The wet housing of a spa cleaning robot stands on a flat cover plate and holds the filter canister. x is from the middle, y to the rear, z up from the plate.

- Eight 2.9 screws come up through the plate at (±86.3, -62), (±86.3, -23.5), (±86.3, 4), (±84, 29.7) and reach z = 6.5.
- Two more, at (±50, -103.5), hold the inlet shoe under the plate and reach z = 7.3. Two pegs 3 across at (±57, -95) stand 2 out of the plate.
- On the plate stand four bosses, 6.2 across and 8 high, at (±44.5, -90), (±68, -90); webs run back from them to a beam at y = -80.
- The lid lies on a plane at z = 37.5 where y = -150, rising 7° to the rear; its latch hooks into a slot at x ±8.4, y -143 to -129.4. Its catch for the canister hangs down to z = 49.2 at x ±8, y 14.5 to 20.4.
- The canister drops in from above: floor at z = 8.5, 138 wide there, sides opening 5.5°, rear end at y = 6.
- The inlet, 74 × 16 at y -105 to -89, comes up through the plate and seals to the canister's floor, round a hole of 73 × 14.4, on a foam gasket 3 thick, squeezed to 2.
- A brush roller 62 across turns at y = -150.6, z = 0.7. The gear arms at its ends, 73 to 92.5 from the middle, rise above the plate in front of y = -111, and their covers, outside 90.5, in front of y = -101, up to z = 25.
- A jet tube closes a gap 55 wide in the rear wall. The jet's pump stands between it and the canister; the tower of its motor, 33 wide, slopes up from the plate under the canister, from y = -42.
- The carrying handle's two 3.5 screws at x ±68, z 53.5, seat y = 50, take 70 N together.
- No trapped air. 20,000 a year.

ABS, injection moulded: the shape is a deep box with a second box inside it, and it only has to guide water, not keep it out. The cavity forms the outside and the canister's well. The outside leans 5° and is 2.4 thick; the well's wall is 2.

The eight screws bite 6.5 into bosses in the side walls. Each boss has a notch above it, which saves a thick lump there. Round the inlet a collar 3 wide rises to z = 6.5, which squeezes the gasket by 1.

The front is cut away over the roller, 2.8 above the bristles and 1.2 at the chin in front of the lid's latch slot. The handle pulls 35 N on each of its screws, so these get bosses of their own with pilots 12 deep, formed by a slide with the rear wall. Between well and outer wall are hollows that would hold air and upset the float; holes of 2.6 at their tops let it out.

CAD program (CadQuery, mm):

```python
"""Upper body. Here the plate's top lies at z = -1.5, so the brief's heights are 1.5 more; x and y are the brief's."""

import math
import cadquery as cq

SIDES = (1, -1)


def both(*half, front=0):
    """A symmetric outline from its right half. A corner is (x, y, radius, bulge of the side that follows it); front is the bulge of the closing side."""
    half = [(*c, 0, 0)[:4] for c in half]
    return half + [(-c[0], c[1], c[2], half[k - 1][3] if k else front) for k, c in enumerate(half) if c[0]][::-1]


def box(x0, x1, y0, y1, radius=0):
    return [(x0, y0, radius), (x1, y0, radius), (x1, y1, radius), (x0, y1, radius)]


def pairs_of(*places):
    """Each place, and its twin on the other side."""
    return [(s * x, *rest) for x, *rest in places for s in (SIDES if x else (1,))]


DECK = cq.Plane(cq.Location((0, 0, 107), (1, 0, 0), 30))  # the part's frame in the robot as it stands on the floor: u is the part's y, w its z
SIDE = "YZ"  # sketches seen from the side: local z is x
REAR = cq.Plane(origin=(0, 0, 0), xDir=(-1, 0, 0), normal=(0, 1, 0))  # sketches seen from behind: local x is -x, local y is up, local z is y
ROLLER_AT = (-130, 31)  # (y, z) in the floor's frame
WALL, DRAFT = 2.4, 0.8
PILOT_D = 2.3
BOSS_D = 6.4
SEAL_W = -4
COVER_T = 2.5
COVER_W = SEAL_W + COVER_T
FLANGE_SCREWS = pairs_of((86.3, -62), (86.3, -23.5), (86.3, 4), (84, 29.7))
FRONT_SCREWS = pairs_of((44.5, -90), (68, -90))
SHOE_SCREWS, FLANGE_PEGS = pairs_of((50, -103.5)), pairs_of((57, -95))
INLET = box(-37, 37, -105, -89, 3)
BODY_DRAFT = 5
BODY_PLAN = both((0, -157, 60, 1.5), (90, -146, 7), (90, 37, 9, 13))
RIM = cq.Plane(cq.Location((0, -150, 36), (1, 0, 0), 7))  # the plane on which the lid lies
WELL_PLAN, WELL_DRAFT = both((75.5, -150), (75.5, 60)), 1.5
WELL_SIDE = [(-146, 70), (-98, -14), (70, -14), (70, 70)]
WELL_END, WELL_FLOOR_END = 12.5, -82
HOOD_R = 33
JET_NOTCH = both((27.5, -5), (26.5, 50, 6))  # in (x, w); the jet tube is welded in here
HANDLE_SCREWS, HANDLE_SEAT, HANDLE_PILOT = pairs_of((68, 52)), 50, 2.8  # in (x, w), and their seat's u
BLEED_HOLES = pairs_of((33, 12))
BODY_VENTS = [(2.6, where) for where in pairs_of((80.6, 0.5))] + [(2, (0, 40))]  # let the air out of the side hollows and the pump chamber
NOSE_SLOT, NOSE_MOUTH, NOSE_MOUTH_W = box(-8.4, 8.4, -143, -129.4, 1), box(-8.4, 8.4, -143, -132, 1), 35.9
CATCH_POCKET, CATCH_FLOOR = box(-9, 9, 14, 22, 1), 46.8  # closed toward the pump
CHIN = both((10, 31.4, 1), (13, 34.5))  # in (x, w)
GASKET_W, GASKET_T, GASKET_SQUEEZE = 3, 3, 1  # between the inlet's collar and the canister
GASKET_PLAN = [(x + math.copysign(GASKET_W, x), u + side * GASKET_W, r + GASKET_W) for (x, u, r), side in zip(INLET, (-1, -1, 1, 1))]
CANISTER_FLOOR = 7


def outline(corners, inset=0.0, z=0.0, at="XY"):
    """A wire of lines and arcs through the corners, moved inward by inset."""
    corners = [(*c, 0, 0)[:4] for c in corners]
    points = [complex(*c[:2]) for c in corners]
    pairs = list(zip(points, points[1:] + points[:1]))
    way = math.copysign(1, sum((a.conjugate() * b).imag for a, b in pairs))

    def depth(k, p):
        """How far p lies inside side k, and the way inward."""
        (a, b), bulge = pairs[k], corners[k][3]
        inward = (b - a) / abs(b - a) * 1j * way
        if not bulge:
            return ((p - a) * inward.conjugate()).real, inward
        radius = (abs(b - a) ** 2 / 4 + bulge**2) / (2 * bulge)
        spoke, sign = (a + b) / 2 + inward * (radius - bulge) - p, math.copysign(1, radius)
        return radius - sign * abs(spoke), sign * spoke / abs(spoke)

    bends = []
    for k, p in enumerate(points):
        turn = way * math.copysign(1, (depth(k - 1, p)[1].conjugate() * depth(k, p)[1]).imag)
        radius = turn * max(corners[k][2] - turn * inset, 0.25) if corners[k][2] else 0
        for _ in range(20):
            (d1, n1), (d2, n2) = depth(k - 1, p), depth(k, p)
            p += 1j * ((inset + radius - d2) * n1 - (inset + radius - d1) * n2) / (n1.conjugate() * n2).imag
        bends.append([p - radius * n / abs(n) for n in (n1, n1 + n2, n2)])

    def xy(p):
        return (p.real, p.imag)

    wire = cq.Workplane(at).workplane(offset=z).moveTo(*xy(bends[0][0]))
    for k, bend in enumerate(bends):
        a, b = bend[2], bends[(k + 1) % len(bends)][0]
        deep, inward = depth(k, (a + b) / 2)
        if corners[k][2]:
            wire = wire.threePointArc(xy(bend[1]), xy(a))
        if corners[k][3]:
            wire = wire.threePointArc(xy((a + b) / 2 + (inset - deep) * inward), xy(b))
        else:
            wire = wire.lineTo(*xy(b))
    return wire.close()


def prism(corners, z0, z1, draft=DRAFT, inset=0.0, at="XY"):
    """The outline at z0, drawn to z1 with draft; a negative draft widens it."""
    base = outline(corners, inset, z0, at)
    if not draft:
        return base.extrude(z1 - z0)
    top = outline(corners, inset + abs(z1 - z0) * math.tan(math.radians(draft)), z1, at)
    return cq.Workplane(obj=cq.Solid.makeLoft([base.val(), top.val()], True))


def across(corners, half=150, inset=0.0):
    """A side view, drawn straight across the robot."""
    return prism(corners, -half, half, 0, inset, SIDE)


def pegs(d, z0, z1, places, draft=DRAFT, at="XY"):
    """Round bosses or core pins, d across at z0, that taper toward z1."""
    tip = d / 2 - abs(z1 - z0) * math.tan(math.radians(draft))
    peg = (
        cq.Workplane("XZ")
        .polyline([(0, z0), (d / 2, z0), (tip, z1), (0, z1)])
        .close()
        .revolve(360, (0, 0), (0, 1))
        .val()
    )
    return cq.Workplane(at).pushPoints(places).eachpoint(lambda loc: peg.moved(loc), True).combine()


def rim_height(u):
    return RIM.origin.z + (u - RIM.origin.y) * RIM.yDir.z / RIM.yDir.y


def body_skin(inset=0.0):
    skin = prism(BODY_PLAN, COVER_W - 2, 80, BODY_DRAFT, inset - 0.17)
    return skin.cut(prism(box(-400, 400, -400, 400), -inset, 400 - inset, 0, at=RIM))


def well(grow=0.0):
    """The room of the canister, open at the top."""
    return prism(WELL_PLAN, 62, -10, WELL_DRAFT, -grow).intersect(across(WELL_SIDE, inset=-grow))


def screw_tower(x, u):
    """The notch in the side wall above a flange screw's boss."""
    return prism(box(*sorted((x - math.copysign(2.3, x), x * 1.1)), u - 2.3, u + 2.3, 2.2), 7, 70, -0.6)


def make_upper_body():
    roller = DECK.toLocalCoords(cq.Vector(0, *ROLLER_AT))
    hollow, lining, room = body_skin(WALL), body_skin(1), well()

    body = body_skin().union(pegs(7.4, HANDLE_SEAT, 34, HANDLE_SCREWS, -DRAFT, REAR)).cut(hollow)
    web = FLANGE_SCREWS[4][1]  # closes the pump chamber at the third screw
    inner = [
        well(2).intersect(prism(box(-90, 90, -170, WELL_END), 62, -10, 0.6)),
        pegs(BOSS_D + 2.4, COVER_W, 70, FLANGE_SCREWS, -0.6),
        prism(box(74, 85, web - 1.3, web + 1.3), 62, COVER_W, 0.6).mirror("YZ", union=True),
    ]
    for part in inner:
        body = body.union(part.intersect(lining))
    for where in FLANGE_SCREWS:
        body = body.cut(screw_tower(*where))
    body = body.cut(room.intersect(hollow))
    body = body.cut(room.intersect(prism(box(-90, 90, -160, WELL_END), 20, 70, 0)))

    # floor of the well round the inlet
    body = (
        body.union(prism(box(-80, 80, -115, WELL_FLOOR_END), COVER_W, 1, 0).intersect(well(1)))
        .union(prism(GASKET_PLAN, CANISTER_FLOOR - GASKET_T + GASKET_SQUEEZE, 0, -DRAFT))
        .union(pegs(BOSS_D, 0, CANISTER_FLOOR - 0.5, SHOE_SCREWS))
        .cut(prism(INLET, CANISTER_FLOOR, COVER_W - 1, inset=-0.1))
        .cut(pegs(3.3, COVER_W - 1, 2, FLANGE_PEGS, 0))
    )
    for x, u in FRONT_SCREWS:
        body = body.cut(prism(box(x - 3.5, x + 3.5, u - 3.5, WELL_FLOOR_END + 4, 3.4), COVER_W - 1, 2, 0))
    body = body.cut(pegs(PILOT_D + 0.1, COVER_W, 9, FLANGE_SCREWS + SHOE_SCREWS, 0.6))

    # the side walls clear the roller and the gear arms
    body = body.cut(prism(box(-400, 400, -400, 400), COVER_W, COVER_W - 400, 0))
    clearance = across([(-170, -5), (-107, -5), (roller.y + 22, HOOD_R - 2, 12), (roller.y, HOOD_R), (-170, HOOD_R)])
    body = body.cut(clearance.cut(well(2.1)).cut(prism(CHIN, -170, -148, 0, at=REAR)))

    # the latch's slot has a flared mouth; the canister's catch hangs in a pocket
    body = (
        body.union(prism(CATCH_POCKET, 60, CATCH_FLOOR - 1.6, 0.6, -1.3).intersect(lining))
        .cut(prism(NOSE_SLOT, NOSE_MOUTH_W, 30))
        .cut(prism(NOSE_SLOT, NOSE_MOUTH_W, 45, -DRAFT))
        .cut(prism(NOSE_MOUTH, NOSE_MOUTH_W, 39.5, -40))
        .cut(prism(CATCH_POCKET, 60, CATCH_FLOOR, 0.6))
        .cut(prism(JET_NOTCH, 32, 60, 0, at=REAR))
    )
    for d, (x, u) in BODY_VENTS:
        body = body.cut(pegs(d, rim_height(u) - 3, 70, [(x, u)], 0))
    return body.cut(pegs(HANDLE_PILOT + 0.1, HANDLE_SEAT, HANDLE_SEAT - 12, HANDLE_SCREWS, 0.6, REAR)).cut(
        pegs(4.2, 55, 38, BLEED_HOLES, 0, REAR)
    )


result = make_upper_body()
```
